- Visitors look into an animatronic's open mouth. This part closes the view at the back, so that no steel shows.
- Datum: jaw hinge axis and middle plane.
- It hangs from the mouth's roof, whose underside is 138 mm above the axis.
- Two cheek linings end 140 mm ahead of the axis. They stand 140 mm to each side, are 10 mm thick, and reach from the roof to 22 mm below the axis.
- With the mouth shut, the top of the mouth's floor is 38 mm below the axis, and its rear edge is 160 mm ahead of it; on opening, the floor turns down 20° about the axis.
- A jaw tube has its front face 122 mm ahead of the axis and its top 58 mm below it, with the mouth shut; it turns with the floor.
- No load; damp air. 40 a year.

This is a curtain with no load, so a flat piece of 10 mm foam sheet is enough, cut by laser without a mould. It is soft, so a hand that reaches in meets no hard edge.

It is 300 mm wide. The cheek linings measure 290 mm over their outer faces, so it covers their ends with 5 mm to spare at each side. The foam is 160 mm deep, from the roof down to the linings' lower edge, and stays about 15 mm above the closed mouth's floor.

With the mouth open the foam alone is too short: the floor's rear edge drops to 160 sin 20° + 38 cos 20° = 90 mm below the axis, almost straight under the foam, and leaves a gap of 68 mm that shows the steel behind. So a strip of dark stretch knit, 300 mm wide, 90 mm deep and 1 mm thick, carries on from the foam. It is glued 10 mm onto the foam's front face, along the lower edge, and once the jaw is in, 10 mm onto the floor's rear edge; the free 70 mm spans the gap, and folds when the mouth shuts. The model shows the strip hanging straight, before it is glued to the floor.

At 11 mm, foam and strip together fit in the 18 mm between the linings' ends and the front of the jaw tube, which lies 36 mm below the foam's lower edge. The top edge is straight for gluing to the roof, and the foam's corners are rounded to 5 mm.

The model, in FreeCAD:

```python
"""Gullet, drawn flat. The origin is the middle of the top edge on the front face, 138 mm above the jaw axis and 136 mm ahead of it; x runs across the mouth, y up and z toward the back."""

import FreeCAD as App
import Part
from FreeCAD import Vector

LINING_T = 10
# Strip of dark stretch knit under the foam: width, depth, thickness, and its lap on the foam's front face
KNIT_W, KNIT_DROP, KNIT_T, KNIT_LAP = 300, 90, 1, 10

WEB_DROP = 160
thick = LINING_T
corner = 5

part = Part.makeBox(300, WEB_DROP, thick, Vector(-150, -WEB_DROP, 0))
upright = [e for e in part.Edges if e.BoundBox.ZLength > thick / 2]
part = part.makeFillet(corner, upright)

# The strip is drawn hanging straight; its last 10 mm are glued onto the floor's rear edge
knit = Part.makeBox(KNIT_W, KNIT_DROP, KNIT_T,
                    Vector(-KNIT_W / 2, KNIT_LAP - WEB_DROP - KNIT_DROP, -KNIT_T))

result = part.fuse(knit).removeSplitter()
Part.show(result)
```
